Each arm of a folding spray drone has a fixed inner length between the frame and the fold joint. That length is this part. All distances are along the arm from the machine's centre.

- The frame clamps it from 85 to 119 mm in a 30 mm round seat. A cable bush with a 1 mm flange covers its inner end and plugs into a 27 mm bore.
- A 3 mm dowel in the clamp rises into it from below at 102 mm, to stop it turning.
- The joint's socket takes it from 239 to 277 mm in a 30 mm bore, where it meets a shoulder. Rivets of 3.2 mm enter level from both sides at 258.5 mm.
- Power leads and a spray hose run through it.
- The rotor lifts with up to 102 N at 525 mm.
- 1,600 a year; wet, chemical surroundings.

The worst section is at the mouth of the frame clamp, 406 mm from the rotor: 102 x 406 = 41,400 N mm. A 30 x 27 mm tube has a section modulus of 912 mm³, so it sees 45 MPa, a small part of what 6061-T6 bears. The 1.5 mm wall also gives the 27 mm bore that the bush needs.

Carbon tube would save about 30 g an arm. I stay with aluminium here, close to the centre, where the dowel bears on the edge of a single hole.

The tube is sawn to 191 mm, from the bush's flange to the socket's shoulder. A 3.3 mm hole goes through the lower wall 16 mm from the inner end, for the dowel. A level 3.3 mm hole crosses both walls at 172.5 mm, where up-and-down bending stresses it least. Then it is anodised.

The part in OpenSCAD (millimetres):

```openscad
// Inner arm. x runs outward along the tube's axis from its inner end, which lies 86 mm from the machine's centre; z points up.

$fn = 96;

TUBE_D = 30;
TUBE_WALL = 1.5;
HINGE_AT = 286;
SADDLE_AT = 85;
CLOCK_PIN_D = 3;
CLOCK_PIN_AT = 17;
BUSH_LIP = 1;
SOCKET_STOP = 9;
RIVET_AT = 27.5;
RIVET_HOLE = 3.3;
INNER_AT = SADDLE_AT + BUSH_LIP;
INNER_LONG = HINGE_AT - SOCKET_STOP - INNER_AT;
INNER_RIVET = HINGE_AT - RIVET_AT - INNER_AT;
INNER_PIN = CLOCK_PIN_AT - BUSH_LIP;
long = INNER_LONG;
rivet_at = INNER_RIVET;
pin_at = INNER_PIN;
pin_side = -1;

module tube() {
    difference() {
        rotate([90, 0, 90])
            linear_extrude(long)
                difference() {
                    circle(d = TUBE_D);
                    circle(r = TUBE_D / 2 - TUBE_WALL);
                }
        translate([rivet_at, 0, 0])
            rotate([90, 0, 0])
                cylinder(d = RIVET_HOLE, h = 2 * TUBE_D, center = true);
        translate([pin_at, 0, pin_side * TUBE_D / 2])
            cylinder(r = CLOCK_PIN_D / 2 + 0.15, h = 6, center = true);
    }
}

tube();
```
